This part is the hip of a drone's retracting leg: it joins the leg's tube to its pivot and to the link that swings it through 67°. Axes: origin on the pivot at mid-width, z up along the leg, x outward, y along the pivot.

- Pivot: a 6 mm shoulder bolt between two plates 31.4 mm apart.
- Leg tube: 25 mm outside, its end at z = −35, bonded. It has 3.1 mm rivet holes on the y sides at z = −56.
- Link: turns on an 8 mm shoulder screw with an M6 thread at x = 17.5, z = −23.5. The link and then a crank work in the space from y = 3.5 to the rear plate.
- A 5 g landing puts 60 N·m on the leg about the pivot, and 2.2 kN on the link's screw, of which 1.9 kN acts along the leg.
- Used outdoors. 80 a year.

With 2.2 kN on a single screw, a lever of printed nylon would break, so I mill this from 6061-T6.

The head is 31 mm wide, which leaves 0.2 mm each side between the plates and gives the leg a long bearing against twist. Its bore is 6.03 mm for the 6 mm bolt. The neck is 20 mm deep, and a 13 mm hole through it takes out weight.

The lever for the link is only 7 mm thick, centred, so its face lies at y = 3.5 and link and crank can pass behind it. Where it leaves the neck it is 25 mm tall. The landing load bends it there by 1.9 kN × 7.5 mm, about 20 MPa. The link sits beside the lever, so it also twists it and bends it sideways; together that comes to about 100 MPa, against a yield of 276. The M6 thread runs through the full 7 mm.

Below, a 31 mm round boss holds the tube in a 25.1 mm bore, 33 mm deep. The rivets sit in the y sides, where the leg's bending stress is least.

The part in build123d (millimetres):

```python
"""Knuckle. Origin on the leg's pivot; the leg points to -z."""

from math import dist
from build123d import *

BREAK = 0.5  # chamfers and lead-ins
BOND = 0.1
TUBE_D = 25
BOSS_D = 31  # sockets round the 25 mm tubes
RIVET_HOLE = 3.1
PIVOT_D = 6
KNUCKLE_R, KNUCKLE_NECK, KNUCKLE_SEAT, KNUCKLE_L, KNUCKLE_RIVET = 10, 31, 35, 68, 56
KNUCKLE_BORE, KNUCKLE_EYE, KNUCKLE_EYE_Z = PIVOT_D + 0.03, 13, -18
LEVER, LEVER_W, LEVER_ROOT = (17.5, -23.5), 7, -6
LINK_W = 13
LINK_THREAD = 6
HIGH = (Align.CENTER, Align.CENTER, Align.MAX)


def rounded(corners):
    """A polygon through (x, y, corner radius)."""
    with BuildSketch() as shape:
        with BuildLine():
            Polyline(*[c[:2] for c in corners], close=True)
        make_face()
        for radius in sorted({c[2] for c in corners} - {0}):
            fillet([v for v in shape.vertices() if any(c[2] == radius and dist(c[:2], (v.X, v.Y)) < 1e-4 for c in corners)], radius)
    return shape.sketch


def bore(d, depth):
    """A hole down from each current location."""
    Cylinder(d / 2, depth, align=HIGH, mode=Mode.SUBTRACT)


def lead_in(d):
    """A chamfer at the mouth of a hole that goes down from each current location."""
    Cone(d / 2, d / 2 + BREAK, BREAK, align=HIGH, mode=Mode.SUBTRACT)


def facing(origin, normal):
    return Plane(origin, z_dir=normal).location


with BuildPart() as knuckle:
    with BuildSketch(Plane.XZ):
        Circle(KNUCKLE_R)
        with Locations((0, -KNUCKLE_NECK / 2)):
            Rectangle(2 * KNUCKLE_R, KNUCKLE_NECK)
    extrude(amount=BOSS_D / 2, both=True)
    with BuildSketch(Plane.XZ):  # lever for the link
        add(rounded([(KNUCKLE_R, LEVER_ROOT, 0), (LEVER[0] + LINK_W / 2, LEVER[1] + 2, 4), (LEVER[0] + LINK_W / 2, -KNUCKLE_NECK, 3), (KNUCKLE_R, -KNUCKLE_NECK, 0)]))
    extrude(amount=LEVER_W / 2, both=True)
    with Locations((0, 0, -KNUCKLE_NECK)):
        Cylinder(BOSS_D / 2, KNUCKLE_L - KNUCKLE_NECK, align=HIGH)
    with Locations(facing((0, 0, -KNUCKLE_L), (0, 0, -1))):
        bore(TUBE_D + BOND, KNUCKLE_L - KNUCKLE_SEAT)
        lead_in(TUBE_D + BOND)
    for (x, z), d in (((0, 0), KNUCKLE_BORE), ((0, KNUCKLE_EYE_Z), KNUCKLE_EYE), (LEVER, LINK_THREAD), ((0, -KNUCKLE_RIVET), RIVET_HOLE)):
        with Locations(facing((x, BOSS_D, z), (0, 1, 0))):
            bore(d, 2 * BOSS_D)
    with Locations(*[facing((0, s * BOSS_D / 2, 0), (0, s, 0)) for s in (-1, 1)]):
        lead_in(KNUCKLE_BORE)

result = knuckle.part
```
